Drives stand on their plugs in rows between cross walls. Each needs a carrier that guides it, holds its lever and lifts out with it.

In mm from the middle of the drive's plug end: x through its thickness, y across, z up.
- Drive: 26.1 x 101.6 x 147, 0.7 kg; 6-32 holes in both edges at x −6.7, z 28.5 and 130.1.
- Walls at y ±54.5 bear pairs of guides 1.8 high about x 0: gap 6.6 at −y, top z 118.5; gap 4.6 at +y, top z 144.5. Reversed entry must be impossible.
- Next drives 29 away in x; lid at z 161.3.
- Lever: 7 wide, pin of 2.5 at x −6.5, y −49.5, z 155. Shut, it lies to y 44.5, top z 157.8, and must latch; open, it stops at 60 degrees and lifts the drive with 20 N. Its toe reaches through a window in the −y wall to y −56.8; the toe's sole, which runs from y −56.3, z 153.4 to y −51, z 150.8 when shut, lands on the tray at the stop.
- Light pipe: pegs of 2 at x 9.5, +y side, z 45 and 138.
- V-0; 90,000 yearly.

Guides, hinge, catch and stops in one piece, 90,000 a year, call for injection moulding. I use PC-ABS V0, which is tough enough for a sprung catch.

Two 1.6 mm rails and a 2 mm bridge wrap the drive. They are 24 mm wide, narrower than the drive, so they take nothing from the air gap beside it. Ribs of 6 and 4 mm run in the guides with 0.3 mm play a side; the wide one cannot enter the narrow gap. Their noses taper to find the guides, and shoulders 0.5 mm above the guides' tops stop the drive from being forced into its socket.

The catch is 2.5 mm thick and bends 1.3 mm over 24.5 mm: 1.5 x 2.5 x 1.3 / 24.5² = 0.8% strain. A stop limits further bending.

A web from the lever's fork to a post stiffens the bridge where the lifting moment enters. Beyond it, the draft thins the bridge from 2 mm to 1.7 mm at its +x edge, which leaves a section of 13 mm³: 10 N x 43 mm on 13 mm³ gives 33 MPa, under the 55 MPa or so at which PC-ABS yields.

The model, in CadQuery:

```python
"""Tray. Two rails and a bridge round the drive. The ribs' noses find the guides, and their shoulders land on these before the socket is loaded.

The lever turns in a fork, beside the next row's rib; a post keeps it under the sprung catch, and a stop limits the catch's bend.
A web from fork to post takes the raised lever's moment into the bridge."""

from math import cos, radians, sin, tan
import cadquery as cq

T_BOARD = 1.6
SIDES = (-1, 1)
DRAWER_Z = 3.8
DRIVE_T, DRIVE_W, DRIVE_L = 26.1, 101.6, 147  # 3.5-inch drive, SFF-8301
DRIVE_HOLE_X, DRIVE_HOLES = 6.35 - DRIVE_T / 2, (28.5, 130.1)
SOCKET_H = 4.1
BOARD_Z = DRAWER_Z + 4
DRIVE_Z = BOARD_Z + T_BOARD + SOCKET_H
GUIDE_L = 24
GUIDES = {1: (6.6, (48, 120)), -1: (4.6, (76, 146))}
SEAT_GAP = 0.5
TRAY_X, TRAY_Y, RAIL_T, RIB_Y, RAIL_FOOT, NOSE_Z, BRIDGE_Z = 12, DRIVE_W / 2 + 0.1, 1.6, 54.3, 20, (2, 14), DRIVE_L + 2.2
LEVER_X, PIVOT_Y, PIVOT_Z, PIN_D, LEVER_W, LEVER_L, LEVER_TOP, LEVER_STOP = -6.5, -49.5, 155, 2.5, 7, 94, 2.8, 60
FORK = LEVER_W / 2 + 0.35
TOE_SOLE = [(-6.8, -1.6), (-1.5, -4.2)]
CATCH_X, CATCH_T, CATCH_BARB, CATCH_ROOT, CATCH_END, CATCH_STOP, POST_Y = LEVER_X + LEVER_W / 2 + 0.4, 2.5, 1.7, 16, 49, 3.5, (3, 8)
WEB_X = (LEVER_X - LEVER_W / 2 - 0.25, -TRAY_X)
LAMP_X = 9.5
LAMP_PEGS = (45, 138)
LAMP_PEG_D = 2


def pad(axis, start, end, points, taper=0):
    """Extrudes the outline along the axis, X or Y, from start to end."""
    if axis == "X":
        plane, length = cq.Workplane("YZ", origin=(start, 0, 0)), end - start
    else:
        plane, length = cq.Workplane("XZ", origin=(0, start, 0)), start - end
    return plane.polyline(points).close().extrude(length, taper=taper)


def block(x, y, z):
    """A box between two values on each axis."""
    (x0, x1), (y0, y1), (z0, z1) = sorted(x), sorted(y), sorted(z)
    return cq.Workplane("XY", origin=(x0, y0, z0)).box(x1 - x0, y1 - y0, z1 - z0, centered=False)


def countersink(s, z, d, hole, cone):
    """The room for a drive screw, whose head looks out of the rail on side s."""
    points = [(0, 0.2), (d / 2, 0.2), (d / 2, 0), (hole / 2, (hole - d) / 2 / tan(radians(cone / 2))), (hole / 2, -3), (0, -3)]
    return (
        cq.Workplane("XY", origin=(DRIVE_HOLE_X, s * (TRAY_Y + RAIL_T - 0.06), z))
        .polyline([(r, s * h) for r, h in points])
        .close()
        .revolve(360, (0, 0), (0, 1))
    )


y, top, tip, barb = TRAY_Y, PIVOT_Z + LEVER_TOP + 0.05, PIVOT_Y + LEVER_L, CATCH_X - CATCH_BARB
web = [(PIVOT_Y + 3, PIVOT_Z + 2), (PIVOT_Y + 3, BRIDGE_Z - 1), (POST_Y[0] + 1, BRIDGE_Z - 1), (POST_Y[0] + 1, BRIDGE_Z + 4)]
rail = [(y, BRIDGE_Z), (y, RAIL_FOOT), (y + 0.9, RAIL_FOOT), (y + RAIL_T, RAIL_FOOT + 2), (y + RAIL_T, BRIDGE_Z)]
bridge = [(-y - RAIL_T, DRIVE_L + 0.2), (y + RAIL_T, DRIVE_L + 0.2), (y + RAIL_T, BRIDGE_Z), (-y - RAIL_T, BRIDGE_Z)]
turn = radians(LEVER_STOP)
heel, root = (
    cq.Vector(PIVOT_Y + u * cos(turn) - v * sin(turn), PIVOT_Z + u * sin(turn) + v * cos(turn)) for u, v in TOE_SOLE
)
heel = heel + (heel - root) * 0.2

# Ribs
tray = cq.Workplane("XY")
for s in SIDES:
    gap, heights = GUIDES[-s]
    half, seat = gap / 2 - 0.3, max(heights) + GUIDE_L / 2 + SEAT_GAP - DRIVE_Z
    rib = [(0.8, NOSE_Z[0]), (half, NOSE_Z[1]), (half, seat + 3.5)]
    nose = [(y + 0.5, NOSE_Z[0]), (RIB_Y, NOSE_Z[0]), (RIB_Y, NOSE_Z[1]), (y + 1.3, NOSE_Z[0] + 1)]
    shoulder = [(RIB_Y - 0.7, seat + 3.5), (RIB_Y, seat + 3.5), (RIB_Y, seat + 2)]
    tray = (
        tray.union(pad("Y", s * (y + 0.1), s * RIB_Y, rib + [(-u, z) for u, z in rib[::-1]]))
        .union(block((-half - 2 * (s < 0), half + 2), (s * (y + 0.5), s * RIB_Y), (seat, seat + 3.5)))
        .cut(pad("X", -TRAY_X, TRAY_X, [(s * v, z) for v, z in nose]))
        .cut(pad("X", -TRAY_X, TRAY_X, [(s * v, z) for v, z in shoulder]))
    )

# Rails, bridge and fork
cheek = cq.Sketch().rect(7.6, 10.8).vertices().fillet(1)
for s in SIDES:
    tray = (
        tray.union(pad("X", LEVER_X, s * TRAY_X, bridge, taper=0.5))
        .union(pad("X", LEVER_X, s * TRAY_X, rail, taper=0.5))
        .union(pad("X", LEVER_X, s * TRAY_X, [(-v, z) for v, z in rail[::-1]], taper=0.5))
        .union(
            cq.Workplane("YZ", origin=(LEVER_X, PIVOT_Y + 0.9, PIVOT_Z - 1.9))
            .placeSketch(cheek)
            .extrude(s * (FORK + 1.6), taper=1)
        )
    )

# Web, with a fillet along its foot on the bridge
tray = tray.union(pad("X", *WEB_X, web, taper=1))
tray = tray.edges(cq.selectors.NearestToPointSelector((WEB_X[0], (PIVOT_Y + 5 + POST_Y[0] + 1) / 2, BRIDGE_Z))).fillet(0.8)

# Room for the lever and its pin
tray = (
    tray.cut(
        cq.Workplane("XZ", origin=(LEVER_X, -RIB_Y, PIVOT_Z + 3))
        .rect(2 * FORK, 2 * (PIVOT_Z + 3 - DRIVE_L + 0.2))
        .extrude(-(heel.x + 0.4 + RIB_Y), taper=0.6)
    )
    .cut(
        cq.Workplane("XZ", origin=(LEVER_X, heel.x, BRIDGE_Z + 6))
        .rect(2 * FORK - 0.04, 12)
        .extrude(-(PIVOT_Y + 5 - heel.x), taper=0.6)
    )
    .cut(pad("X", LEVER_X - FORK + 0.1, LEVER_X + FORK - 0.1, [(heel.x, heel.y), (root.x, root.y), (heel.x, root.y)]))
    .cut(cq.Workplane("YZ", origin=(-TRAY_X, PIVOT_Y, PIVOT_Z)).circle(PIN_D / 2).extrude(2 * TRAY_X))
)

# Catch, its stop and the post
post, back = WEB_X
tray = (
    tray.union(block((CATCH_X, CATCH_X + 3), (CATCH_ROOT - 6, CATCH_ROOT), (BRIDGE_Z - 1, top + 2)))
    .union(block((CATCH_X, CATCH_X + CATCH_T), (CATCH_ROOT, CATCH_END), (BRIDGE_Z + 2, top + 2)))
    .union(pad("Y", tip - 4, tip, [(CATCH_X, top), (barb, top), (barb, top + 0.5), (CATCH_X, top + 2)]))
    .union(block((CATCH_X - 3, CATCH_X), (CATCH_END - 2, CATCH_END), (BRIDGE_Z + 2, top + 2)))
    .union(
        cq.Workplane("XZ", origin=(CATCH_STOP + 1, CATCH_END - 3, BRIDGE_Z + 1.3))
        .rect(2, 6.2)
        .extrude(-(y + 1 - CATCH_END + 3), taper=0.6)
    )
    .union(pad("Y", *POST_Y, [(post, BRIDGE_Z - 1), (post, top - 2), (post - 1, top), (back, top), (back, BRIDGE_Z - 1)]))
)

# Drive screws and lamp pegs
for s in SIDES:
    for z in DRIVE_HOLES:
        tray = tray.cut(countersink(s, z, 6, 3.7, 100))
tray = tray.cut(
    cq.Workplane("XZ", origin=(LAMP_X, y, 0))
    .pushPoints([(0, z) for z in LAMP_PEGS])
    .circle(LAMP_PEG_D / 2)
    .extrude(-(RIB_Y - y))
)

result = tray
```
